All supplies enter a robot through an opening in the back of its base. Design the panel that closes it and carries the connectors; it is removed for service.

Measured from its middle, the opening is 80 mm wide and 114 high, inside a recess of 101 × 135 mm with corners of 7.5 mm radius. Six M4 threads lie at ±45 across, and at 0 and ±55 up. The panel carries:

- two round cable sockets, 27.2 mm bodies, 33.3 mm square flanges, four M3 screws on a 27 mm square;
- two air unions, M10, and a signal socket, M8;
- inside, a 48 × 38 mm circuit board with holes at 40 × 30 mm, and a battery 14.5 × 50.5 mm in a clip;
- an earth connection.

Cables are pushed in and pulled daily. Dry indoor air; 500 a year.

Everything behind the panel has to pass an opening of 80 × 114 mm, so I lay out the inside first. The board goes in the upper part to one side, and the battery stands upright beside it. The two cable sockets sit side by side below, 40 mm apart. That leaves 6.7 mm between their flanges and keeps them 3 mm inside the opening's edges. Air unions, signal socket and earth stud share the row between.

The plate is DC01, 2.5 mm thick and 100 × 134 mm, which leaves 0.5 mm all round in the recess. Steel takes clinched nuts, standoffs and the earth stud well, so the cable sockets are screwed on from outside, with no loose nuts behind them.

The outline and the holes for connectors and panel screws are laser cut; those for the clinched parts are drilled in a jig. The panel stays flat, and is powder coated black with the contact places masked.

The model, in build123d:

```python
"""Rear panel."""

import math
from types import SimpleNamespace as Sizes
from build123d import *

CLEAR = {3: 3.4, 4: 4.5, 5: 5.5, 8: 9}
CLINCH = {3: (4.2, 6.3, 1.5), 4: (5.4, 7.9, 2)}  # self-clinching nuts: hole, body, height
SHEET = 2.5
PANEL_WIDE = 100
PANEL_HIGH = 134
PANEL_CORNER = 7
PANEL_SCREWS = [(u, v) for u in (-45, 45) for v in (-55, 0, 55)]
SOCKETS, SOCKET = [(-20, -36), (20, -36)], Sizes(square=27, flange=33.3, thick=1.6, shell=28.6, body=27.2)  # MIL-C-26482 shell 18
PANEL_AIR, PANEL_USER, PANEL_EARTH = [(-29, -6), (-8, -6)], (10, -6), (29, -7)
BATTERY_BOARD = (-14, 25)
CELL_CLIP_AT = (16, 27)
STANDOFF_D = 4.2
BOARD_HOLES = [(u, v) for u in (-20, 20) for v in (-15, 15)]
AIR_THREAD, SMALL_THREAD = 10, 8
UP = (Align.CENTER, Align.CENTER, Align.MIN)
ORIGIN = [(0, 0)]


def disc(d, z0, z1, at=ORIGIN, mode=Mode.ADD, plane=Plane.XY):
    with Locations(*[plane * Pos(x, y, min(z0, z1)) for x, y in at]):
        Cylinder(d / 2, abs(z1 - z0), align=UP, mode=mode)


def bore(d, z0, z1, at=ORIGIN, plane=Plane.XY):
    disc(d, z0, z1, at, Mode.SUBTRACT, plane)


def prism(sketch, z0, z1, taper=0, mode=Mode.ADD, plane=Plane.XY):
    extrude(plane * Pos(0, 0, z0) * sketch, abs(z1 - z0), dir=plane.z_dir * math.copysign(1, z1 - z0), taper=taper, mode=mode)


SOCKET_BOLTS = [(u + i * SOCKET.square / 2, v + j * SOCKET.square / 2) for u, v in SOCKETS for i in (-1, 1) for j in (-1, 1)]
PANEL_STANDOFFS = [(BATTERY_BOARD[0] + u, BATTERY_BOARD[1] + v) for u, v in BOARD_HOLES]


def rear_panel_outline():
    with BuildSketch() as flat:
        RectangleRounded(PANEL_WIDE, PANEL_HIGH, PANEL_CORNER)
        for d, at in ((CLEAR[4], PANEL_SCREWS), (SOCKET.body + 0.6, SOCKETS), (AIR_THREAD + 0.3, PANEL_AIR), (SMALL_THREAD + 0.3, [PANEL_USER])):
            with Locations(*at):
                Circle(d / 2, mode=Mode.SUBTRACT)
    return flat.sketch


with BuildPart() as panel:
    prism(rear_panel_outline(), 0, SHEET)
    bore(CLINCH[3][0], 0, SHEET, SOCKET_BOLTS + [CELL_CLIP_AT])
    bore(4, 0, SHEET, [PANEL_EARTH])
    bore(STANDOFF_D, 0, SHEET, PANEL_STANDOFFS)

result = panel.part
```
